Cleaners fill and rinse a robot's two water tanks from above, right over its electronics. Something has to catch what they spill. Positions are x, y from the middle of the drive axle and z from the floor, in mm.
- Filler neck: 70 diameter at (65, −8). Its grommet needs a 78 hole in a 3 sheet and a flat ring out to 44 radius.
- Inspection neck: 130 diameter at (0, 236). Its grommet needs a 138 hole and a flat ring out to 74 radius.
- Both necks rise to z 1201. The room lies between z 1172 and 1204.
- Spills leave through a drain fitting for an 18 hole at (30, 52).
- It should hold half a litre while that drains.
- Dirty water and detergent, no load. 300 a year.

One tray round both necks needs a single drain, and it also catches what drips between them. Its outline is the shortest one round two circles of 58 and 86 mm radius, joined by straight sides. Those radii leave each grommet its flat ring inside the 6 mm bottom edge.

The tray is 21 mm high. Standing at z 1177, it clears the lower limit by 5 mm, and its rim ends at 1198, 3 mm below the mouths, so an overflow runs over the outside before it can run back into a tank. About 320 cm² of free floor under 18 mm of depth holds a little over half a litre.

It is thermoformed from 3 mm ABS over a simple plug. The walls lean out by 2 mm to release. The three holes are cut in a jig. The floor is flat, so a film of water stays behind.

The model, in FreeCAD:

```python
"""Spill tray. x and y run from the drive axle; z runs from the tray's underside, which stands 1177 above the floor."""

import math
import FreeCAD as App
import Part
from FreeCAD import Vector

WALL = 3  # formed sheet
Z = Vector(0, 0, 1)

NECK_D = (70, 130)
NECKS = (Vector(65, -8, 0), Vector(0, 236, 0))
TRAY_HIGH = 21
TRAY_R = (58, 86)
TRAY_DRAFT = 2
TRAY_EDGE = 6
TRAY_DRAIN, TRAY_DRAIN_D = Vector(30, 52, 0), 18


def tray_body(inset, high=TRAY_HIGH):
    a, b = NECKS
    along = (b - a).normalize()
    lean = math.degrees(math.asin((TRAY_R[1] - TRAY_R[0]) / (b - a).Length))

    def rim(z):
        ends = []
        for centre, r, angles in zip((a, b), TRAY_R, ((90 + lean, 180, 270 - lean), (-90 - lean, 0, 90 + lean))):
            reach = along * (r - inset + TRAY_DRAFT * z / TRAY_HIGH)
            ends.append([centre + App.Rotation(Z, angle).multVec(reach) + Z * z for angle in angles])
        edges = []
        for end, other in (ends, ends[::-1]):
            edges.append(Part.Arc(*end).toShape())
            edges.append(Part.LineSegment(end[2], other[0]).toShape())
        return Part.Wire(edges)

    body = Part.makeLoft([rim(inset), rim(high)], True, True)
    bottom = [e for e in body.Edges if abs(e.CenterOfMass.z - inset) < 0.01]
    return body.makeFillet(TRAY_EDGE - inset, bottom)


TRAY_HOLES = list(zip([*NECKS, TRAY_DRAIN], [*(d + 8 for d in NECK_D), TRAY_DRAIN_D]))

part = tray_body(0).cut(tray_body(WALL, TRAY_HIGH + 1))
for place, d in TRAY_HOLES:
    part = part.cut(Part.makeCylinder(d / 2, WALL + 2, place - Z))

result = part
Part.show(result)
```
